This is the carrying handle of a pool robot. The buyer pushes it in once, without tools, and then lifts the robot by it, full of water: 90 N straight up.

Coordinates: x from the middle plane, y toward the tail, z from the floor. The shell has a slot on each side, at its floor x 94.45 to 102.55 and y 10.85 to 41.15, and 0.6° a side wider upward. From x 100 outward the slot has a floor at z 107. Further in it is open below, and the shell wall beside it ends at z 104.5 in an underside that rises 10° toward the middle. A rib at y 35.5 to 37.5 stands 12 mm high on the slot's floor, to prevent fitting back to front. Near y 26 the shell's top is at about z 126 at the slot's outer edge, dips to 125 at x 104 and rises to 129 at x 126.

Between the slots the crown is 127 mm wide at z 150 and about 165 high at y 50. Leave 30 mm for fingers above it. A separate cover can close one side. Sun and chlorine all summer; 50,000 a year.

Sun points to ASA, and 50,000 a year to injection moulding. A solid grip of 27 x 10 mm would sink, so grip and legs are a channel with walls of about 2.3 mm, 1.85 at the thinnest, open to the rear for a cemented cover. Taken as a simple beam, 90 N x 131 mm / 4 on about 340 mm³ gives 9 MPa.

The grip's underside is at z 200, some 35 mm over the crown. The handle rakes back by 24°.

Each foot has two leaves. The outer one stands on the slot's floor and stops at y 35, short of the rib, so a reversed handle won't go down. The inner one is 2.4 mm thick at the front, 1.9 at the rear, and carries a 2 mm barb that hooks under the shell wall. Its face is undercut by the same 10°, so lifting draws it in. The grip lies 35 mm behind the feet, so in a level lift the barb's rear end bears most; that has to be tested.

The fin on each leg clears the shell by about 0.5 mm. At the slot's outer edge its lower edge is at z 126.6 and the shell's top at 126.1; with that edge 1 mm lower at the leg, the fin would bite in by 0.5 mm.

Twelve 2 mm holes down each leg let the legs flood and drain. The highest is at z 190, so the grip keeps about 15 ml of air, which lifts by only 0.15 N.

CAD program (build123d, mm):

```python
"""Handle."""

import math
from functools import cache
from build123d import *

DRAFT = 1
RAKE, HANDLE_Y, HANDLE_Z, HANDLE_DEPTH = 24, 23.6, 151.8, 27
GRIP_U0, GRIP_U1, GRIP_IN, GRIP_OUT, GRIP_R_IN, GRIP_R_OUT, LEG_SPLAY = 53, 64, 65.6, 70.6, 18, 28, 18.6
NOTCH_U, SHANK_X, CROTCH_Z = -5.5, 91, 122
HANDLE_WALL, COVER_T = 2.3, 2
HOLE_D, HOLE_X, HOLE_PITCH, HOLES = 2, 88, 4, 12
FIN = [(83.5, 23.5), (116.3, 2), (124, -24.4), (100.6, -27.9)]  # the last two set its lower edge, 0.5 mm clear of the shell
PAD_ARC = [(1.2, 47), (7, 41), (11.3, 32), (12.8, 23)]  # raised pad on each leg: depth behind the front face, u
FIN_T, FIN_R, FIN_BLEND = 2.6, 8, 1.5
FOOT_X0, FOOT_X1, FOOT_Y0, FOOT_Y1, FOOT_Z, FOOT_FLOOR, LEAF_T = 94.6, 102.4, 11, 41, 107, 2.5, 2.4
BARB, BARB_HOOK, BARB_LEAD = 2, 10, 7  # the barb is hooked by this angle, so the robot's weight draws it in
FOOT_KEY = 6


def tan(degrees):
    return math.tan(math.radians(degrees))


def drafted(sketch, z0, z1, angle=DRAFT):
    """A sketch set at z0 and extruded to z1, where it is smaller by its draft."""
    with BuildPart() as part:
        extrude(Pos(0, 0, z0) * sketch, amount=abs(z1 - z0), dir=(0, 0, z1 - z0))
        if angle:
            sides = part.faces().filter_by(lambda f: abs(f.normal_at().Z) < 0.5)
            draft(sides, Plane((0, 0, z0), z_dir=(0, 0, z1 - z0)), angle)
    return part.part


def raked(back):
    """The handle's plane, so far behind its front face."""
    return Plane((0, HANDLE_Y + back, HANDLE_Z), x_dir=(1, 0, 0), z_dir=(0, -1, tan(RAKE)))


def up_leg(z):
    return (z - HANDLE_Z) / math.cos(math.radians(RAKE))


def leg_x(u, less=0.0):
    return GRIP_OUT + (GRIP_U1 - u) * tan(LEG_SPLAY) - less / math.cos(math.radians(LEG_SPLAY))


def arch(back, outer, inner, end=None):
    """A section of the handle, thinned from outside and inside. With an end it stops there, above the shanks."""
    inside = lambda u: GRIP_IN + (GRIP_U0 - u) * tan(LEG_SPLAY) + inner / math.cos(math.radians(LEG_SPLAY))
    top, under = GRIP_U1 - outer, GRIP_U0 + inner
    if end is None:
        knee, foot, notch = GRIP_U1 - (FOOT_X1 - GRIP_OUT) / tan(LEG_SPLAY), up_leg(CROTCH_Z) + inner / 2, NOTCH_U + inner
        leg = [(leg_x(knee, outer), knee), (leg_x(knee, outer), foot), (FOOT_X0 + inner, foot), (FOOT_X0 + inner, NOTCH_U - 17),
               (SHANK_X + inner, notch - 4), (SHANK_X + inner - 1.5, notch - 1.5), (inside(notch + 2) + 1.5, notch), (inside(notch + 2), notch + 2)]
    else:
        leg = [(leg_x(end, outer), end), (inside(end), end)]
    right = [(leg_x(top, outer), top), *leg, (inside(under), under)]
    with BuildSketch() as section:
        Polygon(*right[::-1], *[(-x, u) for x, u in right], align=None)
        fillet(section.vertices().group_by(Axis.Y)[-1], GRIP_R_OUT - outer)
        fillet(section.vertices().filter_by(lambda v: abs(v.Y - under) < 0.01), GRIP_R_IN + inner)
    return raked(back) * section.sketch


def raked_loft(*sections):
    """A solid through polygons (depth behind the front face, corners in x and u)."""
    return Solid.make_loft([raked(back) * Wire.make_polygon(corners) for back, corners in sections], ruled=True)


def pad_side(low, front=0.2):
    """The pad on a leg as seen along x: an arc above the fin, and the fin's middle below, down to u = low."""
    side = lambda back, u: (HANDLE_Y + back + u * math.sin(math.radians(RAKE)), HANDLE_Z + u * math.cos(math.radians(RAKE)))
    arc = [side(*p) for p in PAD_ARC]
    with BuildSketch(Plane.YZ.offset(GRIP_IN)) as outline:
        with BuildLine():
            Spline(arc)
            Polyline(arc[-1], side(PAD_ARC[-1][0], low), side(front, low - 0.9), side(front, PAD_ARC[0][1]), arc[0])
        make_face()
    return outline.sketch


def leg_trim():
    """The right leg's fin, the pad that runs up from its root, and the two leaves of its foot."""
    mid, low = HANDLE_DEPTH / 2, FIN[3][1]
    strip = lambda u0, u1, proud: [(leg_x(u0, 1.5), u0), (leg_x(u0, -proud), u0), (leg_x(u1, -proud), u1), (leg_x(u1, 1.5), u1)]
    with BuildSketch() as fin:
        Polygon(*FIN[::-1], align=None)
        fillet(fin.vertices().filter_by(lambda v: abs(v.Y - FIN[1][1]) < 0.01), FIN_R)
    with BuildPart() as wing:
        extrude(pad_side(low), amount=40, dir=(1, 0, 0))
        add(raked_loft((0.5, strip(low - 2, 48, -0.15)), (mid + 1, strip(low - 2, 48, 0.8))), mode=Mode.INTERSECT)
        add(Solid.extrude((raked(mid - FIN_T / 2) * fin.sketch).face(), (0, FIN_T, 0)))
        root = raked(mid - FIN_T / 2).from_local_coords((leg_x(0, -0.6), 0))
        fillet(wing.edges().sort_by_distance(root)[0], FIN_BLEND)
    barb_z, top, back = FOOT_Z - FOOT_FLOOR - 0.4, CROTCH_Z + 1, FOOT_X0 + LEAF_T
    tip_z = barb_z + BARB * tan(BARB_HOOK)
    with BuildSketch() as outer:
        Polygon((FOOT_X1 - LEAF_T, FOOT_Z), (FOOT_X1, FOOT_Z), (FOOT_X1, top), (FOOT_X1 - LEAF_T, top), align=None)
    with BuildSketch() as inner:
        Polygon((FOOT_X0, top), (FOOT_X0, barb_z), (FOOT_X0 - BARB, tip_z), (FOOT_X0 - BARB, tip_z - 1.4), (FOOT_X0 + 0.4, barb_z - BARB_LEAD),
                (back - 0.4, barb_z - BARB_LEAD), (back, barb_z - 2), (back, top), align=None)
    return [wing.part, Plane.XZ * drafted(outer.sketch, -FOOT_Y0, FOOT_KEY - FOOT_Y1, 0.5), Plane.XZ * drafted(inner.sketch, -FOOT_Y0, -FOOT_Y1, 0.5)]


def channel(back, more=0.0):
    """A section of the hollow in grip and legs, which is open to the rear."""
    less = HANDLE_WALL + more + (HANDLE_DEPTH - back) * tan(0.6)
    return arch(back, less + 0.4, less, NOTCH_U + less + 1)


def rear_face(back, end=None):
    return arch(back, back * tan(1.6), back * tan(0.6), end)


def handle_holes():
    spots = [(side * (HOLE_X - k * HOLE_PITCH * math.sin(math.radians(LEG_SPLAY))), k * HOLE_PITCH * math.cos(math.radians(LEG_SPLAY))) for side in (1, -1) for k in range(HOLES)]
    return [Solid.make_cylinder(HOLE_D / 2, HANDLE_WALL + 3, Plane(raked(-1.5).from_local_coords(at), z_dir=(0, 1, 0))) for at in spots]


@cache
def make_handle():
    back = HANDLE_DEPTH - COVER_T
    wedge = lambda g: [(FOOT_X0 + LEAF_T + g, up_leg(CROTCH_Z) - 1), (FOOT_X1 - LEAF_T - g, up_leg(CROTCH_Z) - 1), (98.2 - g, -22), (96.3 + g, -22)]
    with BuildPart() as handle:
        loft([arch(0, 0.9, 0.9), arch(0.3, 0.3, 0.3), arch(1, 0, 0), rear_face(back)], ruled=True)
        split(bisect_by=Plane.XZ.offset(-FOOT_Y0), keep=Keep.BOTTOM)
        trim = leg_trim()
        add(trim + [piece.mirror(Plane.YZ) for piece in trim])
        loft([channel(HANDLE_WALL + 0.5), channel(back + 1)], ruled=True, mode=Mode.SUBTRACT)
        coring = raked_loft((HANDLE_WALL + 1, wedge(0.27)), (back + 1, wedge(0.03)))
        add([coring, coring.mirror(Plane.YZ), *handle_holes()], mode=Mode.SUBTRACT)
    return handle.part


result = make_handle()
```
